The winding shaft of a clockwork toy takes the key's torque to the mainspring, and the spring's torque to the gears. Positions are along the shaft from the toy's middle.

- Bearing plates, 0.6 thick, inner faces at -8 and 8, with holes of 2.5 and 3.2 mm.
- Mainspring, 10 wide, from -7.7 to 2.3. Its first coil is 5.5 inside. Its end lies flat, 2.2 from the axis, with a notch 1.2 wide and 2 deep in each edge.
- Gear wheel, bore 5.0, from 3.2 to 4.2; it turns freely on the shaft.
- Ratchet disc, 0.25 thick, from 4.35, with a hexagon hole 4.25 across flats; it must turn with the shaft.
- A second gear wheel, on another shaft, passes from 5.7 to 6.5; its teeth come within 2.12 of this shaft's axis.
- The key's socket is 2.5 square, 3.04 across its corners, and reaches in to 13. It must stay on by itself.
- The toy's wall begins at 21.25. Nothing may stand out without the key.
- 0.34 N m on the key. Turned the wrong way, the shaft must let go of the spring, and catch it again in winding.

Yearly need: 16,000.

Diameters step down from a collar toward both ends, which suits cold heading from C10C wire: the ends are reduced, and core and collar are upset.

The core is 5.5 mm with a flat 2.2 mm from the axis. Two hooks, 1.0 mm across and 0.5 high, are staked up from it into the spring's notches. Their steep sides pull; their ramps let the spring slip in reverse. They stay within the core's round, so the next coil lies smoothly over them.

A 6.4 mm collar locates the wheel on a 4.94 mm seat. Beyond it a neck is staked over the ratchet disc and into its hexagon, which locks the disc without another piece.

The key's end is a 2.4 mm square whose corners swell from 2.9 to 3.14 mm, so the socket wedges at about 13.5. Taken as a 2.4 mm round, it sees 125 MPa at 0.34 N m. It is pointed to find the socket, and stops at 20.5, inside the wall.

The model, in CadQuery:

```python
"""Arbor."""

import math

import cadquery as cq

PLATE_X = 8
END_PLAY = 0.2
SHAVED_PLAY = 0.06
SHOULDER_X = PLATE_X - END_PLAY
MAIN_WHEEL_T = 1.0
PIVOT_L = 1.3
LEAD_IN = 0.2
BEARING_D = 2.5
MAIN_WHEEL_X = 3.2
HUB_X = SHOULDER_X + PIVOT_L
KEY_BEARING_D, ARBOR_CORE_D, ARBOR_BODY_D = 3.2, 5.5, 3.6
CORE_FLAT, CORE_CORNER_R, HOOK_D, HOOK_H = 2.2, 1.0, 1.0, 0.5  # the flat lies this far from the axis
COLLAR_D, COLLAR_T, WHEEL_BORE, CLICK_AF = 6.4, 0.7, 5, 4.2
STAKE_D, STAKE_T = 5.2, 0.4
SQUARE_AF, SQUARE_D, SQUARE_TAPER, SQUARE_TO = 2.4, 2.9, (11.8, 15.8), 20.5  # the key wedges on the corners, which swell along the taper
POINT_D, POINT_L = 1.2, 1.4
WHEEL_PLAY = 0.15
CLICK_X = MAIN_WHEEL_X + MAIN_WHEEL_T + WHEEL_PLAY
CLICK_T = 0.25
SPRING_W = 10
SPRING_X = -7.7
HOOK_IN = 1


def stepped(*steps):
    """A round piece along z from (diameter, from, to) steps; a pair of diameters is a cone."""
    return cq.Workplane("XZ").polyline(half_section(*steps)).close().revolve(360, (0, 0), (0, 1))


def half_section(*steps):
    points = [(0, steps[0][1])]
    for diameter, start, end in steps:
        first, last = diameter if isinstance(diameter, tuple) else (diameter, diameter)
        points += [p for p in ((first / 2, start), (last / 2, end)) if p != points[-1]]
    return [*points, (0, steps[-1][2])]


def flats(shape, start, end):
    """What is taken off a round piece to leave that section."""
    kept = cq.Workplane("XY", origin=(0, 0, start)).placeSketch(shape).extrude(end - start)
    return cq.Workplane("XY", origin=(0, 0, start)).circle(COLLAR_D).extrude(end - start).cut(kept)


def square(across_flats):
    return cq.Sketch().rect(across_flats, across_flats)


CORE_TO, CLICK_TOP = MAIN_WHEEL_X - COLLAR_T, CLICK_X + CLICK_T
STAKE_STOCK = STAKE_T * (STAKE_D**2 - ARBOR_BODY_D**2) / (CLICK_AF**2 - ARBOR_BODY_D**2)  # length of neck that is spread over the click; filling its hexagon takes about 0.1 more


def arbor_steps(folded=True):
    pivot, journal, seat = (d - SHAVED_PLAY for d in (BEARING_D, KEY_BEARING_D, WHEEL_BORE))
    top = CLICK_TOP + (STAKE_T if folded else STAKE_STOCK)
    return [
        ((pivot - 2 * LEAD_IN, pivot), -HUB_X, LEAD_IN - HUB_X),
        (pivot, LEAD_IN - HUB_X, -SHOULDER_X),
        (ARBOR_CORE_D, -SHOULDER_X, CORE_TO),
        (COLLAR_D, CORE_TO, MAIN_WHEEL_X),
        (seat, MAIN_WHEEL_X, CLICK_X),
        *([(ARBOR_BODY_D, CLICK_X, CLICK_TOP), (STAKE_D, CLICK_TOP, top)] if folded else [(CLICK_AF, CLICK_X, top)]),
        (ARBOR_BODY_D, top, SHOULDER_X),
        (journal, SHOULDER_X, SQUARE_TAPER[0]),
        ((journal, SQUARE_D), *SQUARE_TAPER),
        (SQUARE_D, SQUARE_TAPER[1], SQUARE_TO - POINT_L),
        ((SQUARE_D, POINT_D), SQUARE_TO - POINT_L, SQUARE_TO),
    ]


def core_section():
    return (
        cq.Sketch()
        .circle(ARBOR_CORE_D / 2)
        .push([(CORE_FLAT + ARBOR_CORE_D / 2, 0)])
        .rect(ARBOR_CORE_D, 2 * ARBOR_CORE_D, mode="s")
        .reset()
        .vertices(">X")
        .fillet(CORE_CORNER_R)
        .reset()
    )


def spring_hooks():
    """Staked up from the core's flat. Their steep sides draw the spring along; turned the wrong way, their ramps lift its end, which drops back in winding."""
    ramp = cq.Plane(
        origin=(CORE_FLAT + HOOK_H, -HOOK_D / 4, 0),
        xDir=(0, 0, 1),
        normal=(HOOK_D * 0.8, HOOK_H, 0),
    )
    return (
        cq.Workplane("YZ", origin=(CORE_FLAT, 0, 0))
        .pushPoints([(0, SPRING_X + HOOK_IN), (0, SPRING_X + SPRING_W - HOOK_IN)])
        .circle(HOOK_D / 2)
        .extrude(HOOK_H)
        .cut(cq.Workplane(ramp).rect(4 * SPRING_W, 4 * HOOK_D).extrude(HOOK_D))
    )


folded = True

arbor = (
    stepped(*arbor_steps(folded))
    .cut(flats(core_section(), -SHOULDER_X, CORE_TO))
    .cut(flats(square(SQUARE_AF), SQUARE_TAPER[0], SQUARE_TO))
)
if folded:
    click = (
        cq.Workplane("XY", origin=(0, 0, CLICK_X))
        .polygon(6, CLICK_AF / math.cos(math.pi / 6))
        .extrude(CLICK_T)
    )
    arbor = arbor.union(spring_hooks()).union(click)

result = arbor
```
